Two thin plastic covers of an underwater drone meet at a level seam. On the starboard flank a screw must draw them together, but the upper cover's edge is too thin to hold a thread. This part gives the screw its hold. Datum: the screw's axis, at the seam.

- A 2.9 mm tapping screw comes up through the lower cover and reaches 10.5 mm above the seam.
- The upper cover's inner wall stands about 3.5 mm outboard of the axis and leans inwards by 3°. The part is bonded to it.
- The upper cover's edge ends 0.3 mm above the seam and must not carry the clamping force.
- Pull on the screw: 100 N. Wet with salt water. 60 a year.

The glue joint carries the pull, so the block is taller than the screw needs: 22 mm high and 16 mm long. That gives about 350 mm² of bond, 0.3 MPa at 100 N. Its outer face follows the cover's inner surface, lean included.

Its foot lies exactly at the seam, 0.3 mm below the cover's edge. The lower cover therefore clamps against the block and the thin edge stays free.

The pilot hole is 2.3 mm and 12 mm deep, which leaves 1.5 mm of room above the screw's tip. Inboard of the axis there are 4 mm of material up to 15 mm high; above that the face slopes back, as no thread is left to support.

ASA suits the bond to a plastic cover and bears salt water. Printed standing on the seam face, the block needs no supports.

The part in CadQuery (millimetres):

```python
"""Starboard seam block, drawn where it lies in the drone: z = 0 is the seam, x = 0 the drone's middle plane, and the screw's axis stands at x = -201, y = -155."""

import math
import cadquery as cq

PILOT = {2.9: 2.3, 3.5: 2.8}
SKIN_ROWS = [
    (-281, 24, 9, 2.5, 0, 0, 1), (-281, 80, 27, 3, -2, 3, 1), (-281, 140, 46, 3.6, -4, 9, 1), (-281, 185, 59, 4.2, -5, 14, 1),
    (-280, 203, 66, 4.5, -5, 15, 1), (-266, 205, 71, 4.4, 0, 13, 0.96), (-238, 206, 79, 4.2, 14, 8, 0.8), (-195, 207, 88, 4, 15, 2, 0.55),
    (-130, 207, 97, 4, 8, 0, 0.22), (-55, 207, 103, 4, 3, 1, 0), (20, 205, 103, 4.2, 1, 1, 0), (95, 200, 100, 4.2, 0, 0, 0),
    (150, 190, 94, 4, 2, 0, 0), (200, 175, 80, 3.5, 2, 0, 0)]
NOSE_SWEEP, NOSE_RAKE = 680, 250  # the nose falls back by x^2 / sweep + z^2 / rake
HUMP_SPAN, BROW_AT, BROW_SPAN = 0.48, 0.54, 0.26  # shares of the half width
SHELL_WALL = 2.5
SHELL_DRAFT = 3
SEAM_SCREW = (201, -155)


def bell(u):
    return math.cos(u * math.pi / 2) ** 2 if abs(u) < 1 else 0


def skin_section(u):
    """The port half of the skin's section, u rows from the nose, from seam to crown, with the length run along it."""
    rows = SKIN_ROWS
    rows = [[2 * a - b for a, b in zip(rows[0], rows[1])], *rows, [2 * a - b for a, b in zip(rows[-1], rows[-2])]]
    k = min(max(int(u), 0), len(rows) - 4)
    t = u - k
    weights = ((1 - t) ** 3, 3 * t ** 3 - 6 * t * t + 4, -3 * t ** 3 + 3 * t * t + 3 * t + 1, t ** 3)
    y, half, high, n, hump, brow, sweep = (sum(w * row[i] for w, row in zip(weights, rows[k:])) / 6 for i in range(7))
    draft, points = math.tan(math.radians(SHELL_DRAFT)), []
    for step in range(241):
        c, s = math.cos(step * math.pi / 480), math.sin(step * math.pi / 480)
        across, rise = (v / (c ** n + s ** n) ** (1 / n) for v in (c, s))
        z = high * rise + hump * bell(across / HUMP_SPAN) + brow * bell((across - BROW_AT) / BROW_SPAN)
        x = (half - draft * high * rise) * across
        points.append((x, y + sweep * (x * x / NOSE_SWEEP + z * z / NOSE_RAKE + draft * z), z))
    run = [0]
    for a, b in zip(points, points[1:]):
        run.append(run[-1] + math.dist(a, b))
    return points, run


def skin_point(section, v):
    """The point at the share v of a section's length."""
    points, run = section
    at = v * run[-1]
    k = min(max(sum(r <= at for r in run) - 1, 0), len(run) - 2)
    t = (at - run[k]) / (run[k + 1] - run[k])
    return cq.Vector(*(a + (b - a) * t for a, b in zip(points[k], points[k + 1])))


def skin(depth=0):
    """The top half of the body, less depth all round; it runs a little past the seam."""
    count, across, sections = 3 * (len(SKIN_ROWS) - 1), 18, []
    for i in range(count + 1):
        u, half = i / 3, []
        before, here, after = skin_section(u - 0.01), skin_section(u), skin_section(u + 0.01)
        for j in range(across + 1):
            v = j / across
            along = skin_point(after, v) - skin_point(before, v)
            normal = along.cross(skin_point(here, v + 0.01) - skin_point(here, v - 0.01))
            half.append(skin_point(here, v) - normal.normalized() * depth)
        half = [half[0] * 2 - half[1], *half]
        if i in (0, count):
            half = [cq.Vector(p.x, half[1].y, p.z) for p in half]
        points = half[:-1] + [cq.Vector(0, half[-1].y, half[-1].z)] + [cq.Vector(-p.x, p.y, p.z) for p in half[-2::-1]]
        sections.append(cq.Wire.assembleEdges([
            cq.Edge.makeSpline(points, parameters=list(range(len(points)))),
            cq.Edge.makeLine(points[-1], points[0]),
        ]))
    return cq.Workplane(obj=cq.Solid.makeLoft(sections))


def make_port_seam_block():
    x, y = SEAM_SCREW
    pilot = cq.Workplane("XY").moveTo(x, y).circle(PILOT[2.9] / 2).extrude(12)
    return (
        cq.Workplane("XZ", origin=(0, y, 0))
        .polyline([(x - 4, 0), (x + 10, 0), (x + 10, 22), (x, 22), (x - 4, 15)])
        .close()
        .extrude(8, both=True)
        .intersect(skin(SHELL_WALL))
        .cut(pilot)
    )


result = make_port_seam_block().mirror("YZ")
```
